Cover the spinning optics of a laser scanner against dust and fingers. The hood turns with them at 300 rpm, inside a fixed turret.

Heights are from the top of the turning deck, with y toward the optics' front. The deck's drum is 56.5 mm in diameter and goes down below your part. The module on the deck is 50 x 15 mm and 15 high. Its laser and lens, each 7 mm in diameter, look forward at x = ±13 mm, 10 mm up, and reach y = 21. Nothing may cloud or bend the beams. The deck has 2.5 mm screw holes at (0, ±22), used from below. A 1.5 mm belt runs round the drum with its centre at 6 mm below the deck and its outside at 29.75 mm radius; your lower edge should keep it from climbing. The turret leaves 34 mm radius and 21 mm height. 300,000 a year.

The hood has to be light, closed and true, so it is a thin cup moulded in polycarbonate, which stays tough at this thickness. The wall is about 1.75 mm and the top 1.7. With 60.3 mm outside diameter and a top at 19 mm it turns clear of the turret.

Two open holes, 8 mm in diameter, stand before laser and lens. The beams pass through air, so no window can scratch or bend them; the price is that some fine dust gets in. One slide in the mould forms both.

The skirt slips over the drum with about 0.3 mm of play and ends 5 mm below the deck. There it serves as the belt track's upper flange: its radius of 30.15 mm stands 0.4 beyond the belt.

Two 5 mm bosses come down from the top to the deck, beside the module, and take thread-forming screws in holes 7 mm deep. The outer top edge is rounded to 1.5 mm and the inner one to 1.

The model, in build123d:

```python
"""Lidar hood. Here z = 0 lies 74 below the top of the turning deck (ROTOR_DECK), from which the brief counts its heights."""

import math
from build123d import *

SIDES = (1, -1)  # front, rear
DRAFT = 0.6
THIN = 2  # covers and small housings
COVE = THIN / 2  # radius of the inside corners of cups and covers
SMALL_PILOT = 1.75
SMALL_BOSS = 5
HEIGHT = 97
BELT_Z = 68
ROTOR_DECK = 74
BEAM_Z = 84
BELT_D = 1.5
ROTOR_PULLEY_R = 29
ROTOR_SCREW_R, OPTICS_X = 22, 13
FRONT = Plane(origin=(0, 0, 0), x_dir=(-1, 0, 0), z_dir=(0, 1, 0))  # sketches seen from ahead: height is y, z runs forward


def disc(d, *centres):
    with BuildSketch() as outline:
        with Locations(*(centres or [(0, 0)])):
            Circle(d / 2)
    return outline.sketch


def prism(outline, z0, z1, lean=None, on=Plane.XY):
    """The outline extruded from z0 to z1. It narrows on the way by lean, or by the usual draft if it is deeper than 3."""
    lean = DRAFT * (abs(z1 - z0) > 3.001) if lean is None else lean
    way, solids = on.z_dir * math.copysign(1, z1 - z0), []
    for face in (f for sketch in (outline if isinstance(outline, list) else [outline]) for f in sketch.faces()):
        solid = Solid.extrude(face.moved(on.offset(z0).location), on.z_dir * (z1 - z0))
        if lean:
            sides = [f for f in solid.faces() if abs(f.normal_at().dot(way)) < 0.5]
            solid = solid.draft(sides, Plane(origin=on.offset(z0).origin, z_dir=way), lean)
        solids.append(solid)
    return solids


def block(outline, z0, z1, lean=None, on=Plane.XY):
    return prism(outline, z0, z1, lean, on)[0]


def pad(outline, z0, z1, lean=None, on=Plane.XY):
    add(prism(outline, z0, z1, lean, on))


def pocket(outline, z0, z1, lean=None, on=Plane.XY):
    add(prism(outline, z0, z1, lean, on), mode=Mode.SUBTRACT)


def cut(*solids):
    add(list(solids), mode=Mode.SUBTRACT)


def coved(outline, z0, z1, lean=None):
    """The room of a pocket whose floor, at z1, meets its walls in a radius."""
    room = block(outline, z0, z1, lean)
    return room.fillet(COVE, room.faces().sort_by(Axis.Z)[-1 if z1 > z0 else 0].edges())


ROTOR_SCREWS = [(0, s * ROTOR_SCREW_R) for s in SIDES]

drum, top = 2 * ROTOR_PULLEY_R - BELT_D, HEIGHT - 4
with BuildPart() as hood:
    pad(disc(drum + 3.8), BELT_Z + 1, top)
    fillet(hood.faces().sort_by(Axis.Z)[-1].edges(), 1.5)
    cut(coved(disc(drum + 0.3), BELT_Z + 1, top - 1.7))
    pad(disc(SMALL_BOSS, *ROTOR_SCREWS), top - 1.7, ROTOR_DECK)
    pocket(disc(SMALL_PILOT, *ROTOR_SCREWS), ROTOR_DECK, ROTOR_DECK + 7)
    pocket(disc(8, (OPTICS_X, BEAM_Z), (-OPTICS_X, BEAM_Z)), 18, 35, 0, FRONT)

result = hood.part
```
